- Two identical pieces, facing each other, fix a scanning mirror on a turning shaft. This is one of them; 4,000 a year.
- Datum: mouth of the fixed bearing tube, on the shaft's axis, z up.
- Shaft: 0.994 mm across, ending at z 2.5 mm, plain.
- Collar on the shaft: 1.7 mm across, up to z 0.35 mm. The tube, 3.97 mm across, ends at z 0.
- Mirror: 0.4 mm glass, lower edge 2.3 mm wide at z 2.7 mm, widening to 4.7 mm. It is bonded by its back; nothing may press on its coated front.
- The light beam's lower edge is at z 4.15 mm.
- Loads: 0.14 N mm of torque; 1.5 N in a shock.
- The pair must be balanced, and come off with hand tools.

One shape for both halves gives balance and a single part to make. Each has a tapped M1 hole and a 1.1 mm clear hole, 1.4 mm either side of the shaft. Two halves face to face are then joined by two screws from opposite sides.

The blank is laser-cut from 1 mm stainless 420, 4.7 mm wide, which gives four M1 threads. It is hardened, because the threads are reused.

- A slit of 0.2 mm stays open between the halves, so the screws squeeze the shaft. The 1 mm bore is reamed through a pair over a shim of that thickness.
- An arch, 2.0 × 0.4 mm, clears the collar.
- A jaw 2.3 mm wide holds the lowest 1.3 mm of glass and ends at z 4.0 mm, under the beam.
- A rebate 0.2 mm deep is ground in the jaw. Two rebates and the slit make 0.6 mm: glass, 0.03 mm of adhesive behind, and 0.17 mm free in front.

The model, in CadQuery:

```python
"""Clamp half. Lies on its outer face, y up the shaft; its underside, y = 0, is at the brief's z 0.2 mm. The slit between two halves stays open, so the screws squeeze the shaft."""

import cadquery as cq

THREAD_D = 1.0
CLEAR_D = 1.1
BEARING_BORE = 1.0
BOND_PLAY = 0.03
CLAMP_W, CLAMP_H, CLAMP_T, CLAMP_SLIT = 4.7, 2.4, 1.0, 0.2
CLAMP_CORNER = 0.65
JAW_W, JAW_H, JAW_CORNER = 2.3, 1.4, 0.3
ARCH_W, ARCH_H, ARCH_R = 2.0, 0.4, 0.35
CLAMP_SCREW_X, CLAMP_SCREW_Y = 1.4, 1.3
CLAMP_BORE_H = 2.8
MIRROR_T = 0.4
MIRROR_SEAT = 2.5
JAW_RELIEF = 0.17  # before the glass; halves that are tightened askew take 0.1 of it at most
REBATE_DEPTH = (BOND_PLAY + MIRROR_T + JAW_RELIEF - CLAMP_SLIT) / 2
UPWARD = (True, False, False)


def clamp_blank():
    body = (
        cq.Workplane("XY")
        .box(CLAMP_W, CLAMP_H, CLAMP_T, centered=UPWARD)
        .edges("|Z")
        .chamfer(CLAMP_CORNER)
    )
    jaw = (
        cq.Workplane("XY")
        .box(JAW_W, CLAMP_H + JAW_H, CLAMP_T, centered=UPWARD)
        .edges("|Z and >Y")
        .chamfer(JAW_CORNER)
    )
    arch = (
        cq.Workplane("XY")
        .box(ARCH_W, 2 * ARCH_H, CLAMP_T, centered=(True, True, False))
        .edges("|Z")
        .fillet(ARCH_R)
    )
    return body.union(jaw).cut(arch)


rebate = cq.Workplane("XY", origin=(0, MIRROR_SEAT, CLAMP_T - REBATE_DEPTH)).box(
    CLAMP_W, CLAMP_H, REBATE_DEPTH, centered=UPWARD
)
bore = (
    cq.Workplane("XZ", origin=(0, CLAMP_BORE_H, CLAMP_T + CLAMP_SLIT / 2))
    .circle(BEARING_BORE / 2)
    .extrude(CLAMP_BORE_H)
)

half = (
    clamp_blank()
    .cut(rebate)
    .cut(bore)
    .copyWorkplane(cq.Workplane("XY", origin=(0, 0, CLAMP_T)))
    .pushPoints([(-CLAMP_SCREW_X, CLAMP_SCREW_Y)])
    .hole(THREAD_D)
    .pushPoints([(CLAMP_SCREW_X, CLAMP_SCREW_Y)])
    .hole(CLEAR_D)
)

result = half
```
